The robot's whip antenna has to fold sideways for stowing and stand upright in use, set by hand. Your part carries the antenna and turns on a fixed post.

Origin: the pivot, on the post's rear face. That face is 20 mm wide and ends 12 mm above the pivot. A hand knob comes through the post from the front; 13 mm of its M8 screw stands out to the rear and must clamp your part.

The antenna has an M10 × 1 stud, 20 mm long, under a 16 mm base, and stands 146 mm tall. Its 4 mm lead plugs into the stud's lower end and needs 40 mm below it for plug and bend. You should be able to fit that plug with the antenna in place.

Allow for a 20 N knock at the tip, in any weather. 100 a year.

A C-shaped frame does both jobs: a solid lower block for the knob, and a window above it for the lead. It can be cut in one pass by laser from 20 mm plate, as wide as the post, and then tapped.

The lower block is 22 mm high and has an M8 thread 17 mm deep, more than the 13 mm of screw that arrives. Slackening the knob lets the holder turn; tightening it clamps it to the post.

The top is 10 mm thick, so half of the 20 mm stud reaches into the window. Below it 47 mm remain for plug and bend. The window is open to the front and starts level with the post's top, so fingers can get in.

The rear spine is 11 × 20 mm. A 20 N knock, 213 mm above its foot, gives 4.3 N m / 403 mm³ = 11 MPa in 6061-T6. A knock from the side can turn the holder in its clamp, and it is then set upright again by hand.

The part in FreeCAD (millimetres):

```python
"""Antenna holder, with x (forward) and z (up) as on the robot and y from the holder's own middle; the pivot is at (-368, 0, 331)."""

import FreeCAD as App
import Part
from FreeCAD import Vector

PITCH = {2.5: 0.45, 3: 0.5, 4: 0.7, 5: 0.8, 6: 1, 8: 1.25, 10: 1.5}
ANTENNA_X = -380
ANTENNA_PIVOT_Z = 331
ANTENNA_Z = 410


def pad(x0, x1, z0, z1, r, start, end):
    """A block from start to end along y, with its four edges along y rounded."""
    block = Part.makeBox(x1 - x0, end - start, z1 - z0, Vector(x0, start, z0))
    return block.makeFillet(r, [e for e in block.Edges if e.BoundBox.YLength > 1])


def tapped(m, point, direction, depth):
    """A blind thread, over a pilot hole two pitches deeper."""
    core = round(m - PITCH[m], 2)
    thread = Part.makeCylinder(m / 2, depth, point, direction)
    pilot = Part.makeCylinder(core / 2, depth + 2 * PITCH[m], point, direction)
    return thread.fuse(pilot)


low = ANTENNA_PIVOT_Z - 10
holder = pad(-404, -368, low, ANTENNA_Z, 3, -10, 10)
holder = holder.cut(pad(-393, -360, low + 22, ANTENNA_Z - 10, 4.2, -10, 10))
holder = holder.cut(tapped(8, Vector(-368, 0, ANTENNA_PIVOT_Z), Vector(-1, 0, 0), 17))
holder = holder.cut(Part.makeCylinder(10 / 2, 10, Vector(ANTENNA_X, 0, ANTENNA_Z), Vector(0, 0, -1)))

result = holder.removeSplitter()
Part.show(result)
```
